The larger pulley of a belt drive in a robot's wrist has a fixed flange on one side only, and its belt, 9 mm wide on 385 mm centres, can wander off the other. This part closes that side once the teeth have been milled through. The aluminium pulley has a rim of 68 mm diameter and, next to the teeth, a seat of 63.2 mm diameter and 1.5 mm length. The belt's back stands 1.3 mm above the rim. A steel collar of 64 mm diameter, which doesn't turn with the pulley, lies on the same axis 2 mm from the end of the teeth. The pulley turns at up to about 750 rpm in a dry, closed chamber with no room for screws; 400 are needed a year.

A plain ring pressed on the seat is enough, since the belt only leans on it lightly. The bore is 63.15 mm, 0.05 mm under the seat. That stretches the ring by 0.08%, at most 0.0008 × 69,000 = 55 MPa, far below the yield of 6061-T6. Ring and pulley are both aluminium, so the grip doesn't change as the wrist warms up.

The outside diameter is 71 mm, which stands 1.5 mm above the rim and so just covers the belt's 1.3 mm. At 1.5 mm thick the ring fills the seat and leaves 0.5 mm to the steel collar.

It is turned and parted off from bar, so bore and faces come out true to each other in one clamping, and tumbled to take off the burrs that would fray the belt.

The model, in OpenSCAD:

```openscad
// J6 pulley flange.

$fn = 192;

eps = 0.01;

PITCH = 3;
PITCH_LINE = 0.38;  // the pitch line's height over the rim
FLANGE_T = 1.5;  // on the wrist's long belts each pulley has a second flange, pressed on
FLANGE_GRIP = 0.05;

J6_PULLEY_TEETH = 72;  // HTD 3M
J6_FLANGE_SEAT = 63.2;

function rim_radius(pitch, teeth) =
    round((pitch * teeth / (2 * PI) - PITCH_LINE) * 100) / 100;

module flange(teeth, seat_d) {
    difference() {
        cylinder(r = rim_radius(PITCH, teeth) + 1.5, h = FLANGE_T);
        translate([0, 0, -eps])
            cylinder(d = seat_d - FLANGE_GRIP, h = FLANGE_T + 2 * eps);
    }
}

flange(J6_PULLEY_TEETH, J6_FLANGE_SEAT);
```
